- Closes the rear of a robot's tilting wrist housing, over the motor's plugs.
- Datum: the housing's flat rear face, 68 mm behind the tilt axis. The face is 88 mm wide and about 82 high, with a 62 mm square opening. On one side a cable notch, 15 mm high, runs 4.5 mm beyond the opening and must be covered too. Four M4 tapped holes stand round the middle, 76 mm apart across and 40 mm apart in height.
- Inside: a socket block stands 21 mm out from the face, with two flat plugs whose cables bend beside it.
- The wrist swings in a fork 92 mm wide. The fork's root is 111 mm from the tilt axis, so nothing on the cap may reach that far.
- Dust must stay out, and the cap comes off whenever the motor is unplugged.
- Students will knock it against fixtures.
- Quantity: 1,500 a year.

The fork sets the outside. The cap is 88 mm wide, 2 mm clear at each side, 81 mm high and 34 mm deep. With square edges its corners would reach √(102.8² + 40.5²) = 110 mm from the tilt axis, almost touching the fork's root. A 12 mm radius round the rear edge brings that to 107 mm.

Inside, 29 mm of depth and the 0.8 mm gasket leave 8.8 mm behind the socket block. The room is 66 × 69 mm, so the side walls are 11 mm thick and the M4 screws run down inside them. The heads sit in deep counterbores 22 mm from the joint, out of the way of knocks.

A356 in a steel die gives a tough shell, and 1,500 a year pays for the die. The walls have draft, so the cap and its core release straight off the joint face. That face is then milled flat for a 1 mm rubber gasket, squeezed to 0.8.

CAD program (CadQuery, mm):

```python
"""Wrist cap.

z = 0 is the cap's joint face, which lies 0.8 mm (the gasket) behind the housing's rear face. z points to the rear, x along the tilt axis and y down.
"""

import cadquery as cq

CLEARANCE = 4.5
COUNTERBORE = 8
DRAFT = 1.5
STOCK = 3
WRIST_CAP = 34
CAP = (88, 81, 14)
CAP_ROOM = (66, 69, 8)
WRIST_CAP_SCREWS = [(38, 20), (38, -20), (-38, 20), (-38, -20)]
GRIP = 22


def drafted(outline, root, tip, edge):
    """A cast pad that narrows from root to tip, where its edge is rounded."""
    wide, high, r = outline
    profile = cq.Sketch().rect(wide, high).vertices().fillet(r)
    return (
        cq.Workplane("XY", origin=(0, 0, root))
        .placeSketch(profile)
        .extrude(tip - root, taper=DRAFT)
        .faces(">Z")
        .edges()
        .fillet(edge)
    )


def face_off(body, level):
    """Machines away the stock that stands beyond level."""
    stock = cq.Workplane("XY", origin=(0, 0, level)).rect(200, 200).extrude(-4 * STOCK)
    return body.cut(stock)


skin = drafted(CAP, -2, WRIST_CAP, 12).cut(drafted(CAP_ROOM, -3, WRIST_CAP - 5, 6))
cap = face_off(skin, 0)

# height of the counterbore over the head's seat
sink = 13
result = (
    cap.copyWorkplane(cq.Workplane("XY", origin=(0, 0, GRIP + sink)))
    .pushPoints(WRIST_CAP_SCREWS)
    .cboreHole(CLEARANCE, COUNTERBORE, sink)
)
```
